In a wheel motor, a circuit board is screwed against an aluminium flange, with the motor's coils just beyond. Something must keep the board's back from touching either. It sees 29 V at most.

Positions are from the wheel's axis, with angles from the lead's exit:
- Board: 50 mm outside, 20.4 mm bore.
- Flange: 30 mm outside. The board's back may stand up to 0.3 mm from it.
- Coil ends start 0.5 mm beyond the flange's face and reach out to 24 mm radius.
- M2 screws at 12.9 mm radius, at 90, 216 and 336°.
- Soldered 0.8 mm pins at 16.4 mm radius, at 170, 230 and 290°, with wire wrapped round them.
- A heat-conducting pad, 4 mm along the rim and 2.4 mm radially, at 22.8 mm radius and 120°. It must touch both board and coil.
- 50,000 a year, laid in by hand.

Polyester film 0.2 mm thick insulates far beyond 29 V, stays flat in the hand and fits the 0.3 mm allowed. A steel-rule die cuts it in one stroke, so every opening is a plain outline.

The washer has the board's 20.4 mm bore and is 48 mm outside, so its edge stays 1 mm inside the board's. It is clamped over the flange by the board itself and needs no adhesive.

The screws pass through notches 2.4 mm wide that open into the bore. The pins get 3 mm holes, 1.1 mm clear all round. The flange's edge shows 0.1 mm in each hole, 1 mm from the pin, so on that side the wrapped wire and solder must stand out no more than 0.7 mm from the pin. For the heat pad a slot 4.6 mm wide is cut in from the rim, 0.3 mm clear of the pad on each side. The uneven screw angles allow only one position, so the pin holes and the slot cannot be misplaced.

The model, in FreeCAD:

```python
"""Insulating washer."""

import math
import FreeCAD as App
import Part
from FreeCAD import Vector

SLOTS = 18
SLOT_PITCH = 360 / SLOTS
PIN_R = 16.4
PHASE_TEETH = (9, 12, 15)  # where each phase starts
PIN_ANGLES = [(tooth - 0.5) * SLOT_PITCH for tooth in PHASE_TEETH]
BOARD_BORE = 20.4
WASHER_D, WASHER_T, WASHER_NOTCH, WASHER_HOLE = 48, 0.2, 2.4, 3
BOARD_SCREW_R, BOARD_SCREW_ANGLES = 12.9, (90, 216, 336)  # uneven, so that the board fits one way only
THERMISTOR_R, THERMISTOR_ANGLE = 22.8, 6 * SLOT_PITCH
PAD_LENGTH, PAD_WIDTH = 4, 2.4  # leads a coil's heat to the thermistor

ORIGIN, Z = Vector(0, 0, 0), Vector(0, 0, 1)


def polar(r, degrees):
    return r * math.cos(math.radians(degrees)), r * math.sin(math.radians(degrees))


def ring_of(r, angles):
    return [polar(r, a) for a in angles]


def slot(x1, x2, width, height):
    """A slot along x, with its end centres at x1 and x2."""
    r = width / 2
    a, b = Vector(x1, -r, 0), Vector(x2, -r, 0)
    c, d = Vector(x2, r, 0), Vector(x1, r, 0)
    wire = Part.Wire([
        Part.LineSegment(a, b).toShape(),
        Part.Arc(b, Vector(x2 + r, 0, 0), c).toShape(),
        Part.LineSegment(c, d).toShape(),
        Part.Arc(d, Vector(x1 - r, 0, 0), a).toShape(),
    ])
    return Part.Face(wire).extrude(Vector(0, 0, height))


# the seams of the rim and the bore lie where the pad and a notch cut them away
washer = Part.makeCylinder(WASHER_D / 2, WASHER_T).rotated(ORIGIN, Z, THERMISTOR_ANGLE)
bore = Part.makeCylinder(BOARD_BORE / 2, WASHER_T).rotated(ORIGIN, Z, BOARD_SCREW_ANGLES[0])
washer = washer.cut(bore)

notch = slot(BOARD_SCREW_R - 2 * WASHER_NOTCH, BOARD_SCREW_R, WASHER_NOTCH, WASHER_T)
for angle in BOARD_SCREW_ANGLES:
    washer = washer.cut(notch.rotated(ORIGIN, Z, angle))

for x, y in ring_of(PIN_R, PIN_ANGLES):
    washer = washer.cut(Part.makeCylinder(WASHER_HOLE / 2, WASHER_T, Vector(x, y, 0)))

pad_x, pad_y = 2 * PAD_WIDTH + 0.6, PAD_LENGTH + 0.6
pad = Part.makeBox(pad_x, pad_y, WASHER_T,
                   Vector(THERMISTOR_R + PAD_WIDTH / 2 - pad_x / 2, -pad_y / 2, 0))
pad = pad.makeFillet(0.5, [e for e in pad.Edges if e.BoundBox.ZLength > WASHER_T / 2
                           and e.BoundBox.XLength < 0.01 and e.BoundBox.YLength < 0.01])
washer = washer.cut(pad.rotated(ORIGIN, Z, THERMISTOR_ANGLE))

result = washer
Part.show(result)
```
